- Two pallet-finding sensors hang in line under a steel strip at a shuttle's edge. This piece holds them up to it.
- u runs along the strip from midway between the sensors, v across it; the strip's underside is z 0.
- Sensors: 32 mm along u, 14 mm along v, 17 mm deep, 12 g each, centred at (±17.5,−2). Their leads come out sideways, near the bottom. On top, each has a head of 30 × 12 mm, 2 mm high, that sits in a window in the strip with 0.2 mm to spare all round.
- M3 screws come down through the strip at (±43.5,7) and (±53.5,7), with no access for a spanner below.
- Everything passes down through an opening 123 × 26 mm, with 4 mm corner radii, centred on u 0, v 0.
- Exposed to dust and to jolts from the rails.
- Yearly need: 400.

The opening decides the outline. At 119 × 24 mm the piece has 2 mm at each end and 1 mm at each side, and its square corners just clear the 4 mm radii.

Within that, a folded channel with two ears holds both sensors. It is laser-cut from 2 mm S235, folded four times and zinc-plated. The pocket is 18 mm deep, 1 mm deeper than the sensors, and has 1.5 mm foam glued to its floor. The screws squeeze the foam to 1 mm, and it presses the sensors against the strip. With a pocket of 17 mm and no foam, the ears would meet the strip with no squeeze left for the sensors, and a pocket folded a few tenths too deep would let them rattle. The pocket is 71 mm long inside for a pair that measures 67 mm, and the spare 2 mm at each end keeps the sensors off the bend radii.

Both long sides stay open, so the leads come out sideways and the floor needs no holes. The sensors can't slide out there, since their heads sit in the strip's windows. Each ear carries two self-clinching M3 nuts in 4.2 mm holes, since a loose nut couldn't be held. The holes lie 5 mm from the edge, beside the sensors' line.

CAD program (build123d, mm):

```python
"""Front holder."""

import math
from build123d import *

EYE = (32, 14, 17)
EYE_FOAM = 1  # foam of 1.5 mm, glued to the pocket's floor, as the sensors squeeze it
SHEET_T, HOLDER_END = 2, 6
SIDE_EYE_X, SIDE_SCREW_X, SIDE_HOLDER_X, SIDE_HOLDER_W = -329, -338, -331, 24
SIDE_EYES_Y, HOLDER_STEPS = {"Front": (293, 328), "Middle": (-92, -6)}, (26, 36)  # the screws stand so far beyond a holder's sensors
CLINCH = {3: (4.2, 6.3, 1.5), 4: (5.4, 7.9, 2), 5: (6.4, 8.7, 2)}  # self-clinching nuts: hole, body and height


def outline(*corners):
    """A closed sketch through corners (u, v), or (u, v, radius) where it is rounded."""
    runs = []
    for before, corner, after in zip(corners[-1:] + corners[:-1], corners, corners[1:] + corners[:1]):
        here = Vector(*corner[:2])
        back, on = (Vector(*before[:2]) - here).normalized(), (Vector(*after[:2]) - here).normalized()
        radius, half = corner[2] if len(corner) > 2 else 0, math.radians(back.get_angle(on)) / 2
        reach = radius / math.tan(half)
        runs.append((here + back * reach, here + (back + on).normalized() * radius * (1 / math.sin(half) - 1) if radius else None, here + on * reach))
    edges = []
    for (start, middle, end), following in zip(runs, runs[1:] + runs[:1]):
        if middle is not None:
            edges.append(Edge.make_three_point_arc(start, middle, end))
        if (following[0] - end).length > 1e-6:
            edges.append(Edge.make_line(end, following[0]))
    return filled(edges)


def filled(edges):
    """The sketch inside a closed run of edges, facing +z."""
    face = Face(Wire(edges))
    return Sketch([face if face.normal_at().Z > 0 else -face])


def shifted(points, distances, closed=True):
    """A polyline whose legs are moved to their left, each by its own distance."""
    spots = [Vector(*point[:2]) for point in points]
    ways = [(b - a).normalized() for a, b in zip(spots, spots[1:] + spots[:1])]
    legs = [(Vector(-way.Y, way.X), distance) for way, distance in zip(ways if closed else ways[:-1], distances)]
    moved = []
    for k, spot in enumerate(spots):
        (n, a), (m, b) = (legs[k - 1], legs[k]) if closed else (legs[max(k - 1, 0)], legs[min(k, len(legs) - 1)])
        turn = n.cross(m).Z
        step = n * a if abs(turn) < 1e-9 else Vector(a * m.Y - b * n.Y, b * n.X - a * m.X) / turn
        moved.append((spot.X + step.X, spot.Y + step.Y))
    return moved


def turns_left(before, corner, after):
    return (corner[0] - before[0]) * (after[1] - corner[1]) > (corner[1] - before[1]) * (after[0] - corner[0])


def folded(points, t):
    """The section of a sheet that lies to the left of a polyline, bent at an inside radius of one thickness."""
    other = shifted(points, [t] * len(points), closed=False)
    lefts = [turns_left(*three) for three in zip(points, points[1:], points[2:])]
    near = [points[0], *((*point, 2 * t if left else t) for point, left in zip(points[1:], lefts)), points[-1]]
    far = [other[0], *((*point, t if left else 2 * t) for point, left in zip(other[1:], lefts)), other[-1]]
    return outline(*near, *far[::-1])


def pad(sketch, start, end, plane=Plane.XY, mode=Mode.ADD):
    """Extrudes a sketch from start to end along the plane's normal."""
    extrude(plane.offset(start) * sketch, end - start, dir=plane.z_dir, mode=mode)


def on_top(z, points):
    return [Pos(x, y, z) for x, y in points]


def holes(places, d, depth):
    """Plain holes; one at a thread's major diameter is tapped."""
    with Locations(*places):
        Cylinder(d / 2, depth, align=(Align.CENTER, Align.CENTER, Align.MAX), mode=Mode.SUBTRACT)


EYE_LEAD = -10  # where the lead leaves a sensor's lower edge, downward or sideways


def eye_holder(eyes, screws, width, downward=False):
    """A hat section that holds sensors up against their windows."""
    half, end, floor = max(eyes)[0] + EYE[0] / 2 + SHEET_T, max(screws)[0] + HOLDER_END, -EYE[2] - EYE_FOAM
    with BuildPart() as holder:
        pad(folded([(end, 0), (half, 0), (half, floor), (-half, floor), (-half, 0), (-end, 0)], SHEET_T), -width / 2, width / 2, Plane.XZ)
        if downward:
            holes(on_top(floor, [(u + EYE_LEAD, v) for u, v in eyes]), 6.5, SHEET_T)
        holes(on_top(0, screws), CLINCH[3][0], SHEET_T)
    return holder.part


SIDE_GROUPS = [SIDE_EYES_Y["Front"], *((y,) for y in SIDE_EYES_Y["Middle"])]  # the sensors of each holder


def screws_beside(ys):
    return [*(ys[0] - step for step in HOLDER_STEPS[::-1]), *(ys[-1] + step for step in HOLDER_STEPS)]


ys = SIDE_GROUPS[0]

along = [y - sum(ys) / len(ys) for y in ys]

result = eye_holder([(u, SIDE_HOLDER_X - SIDE_EYE_X) for u in along], [(u, SIDE_HOLDER_X - SIDE_SCREW_X) for u in screws_beside(along)], SIDE_HOLDER_W)
```
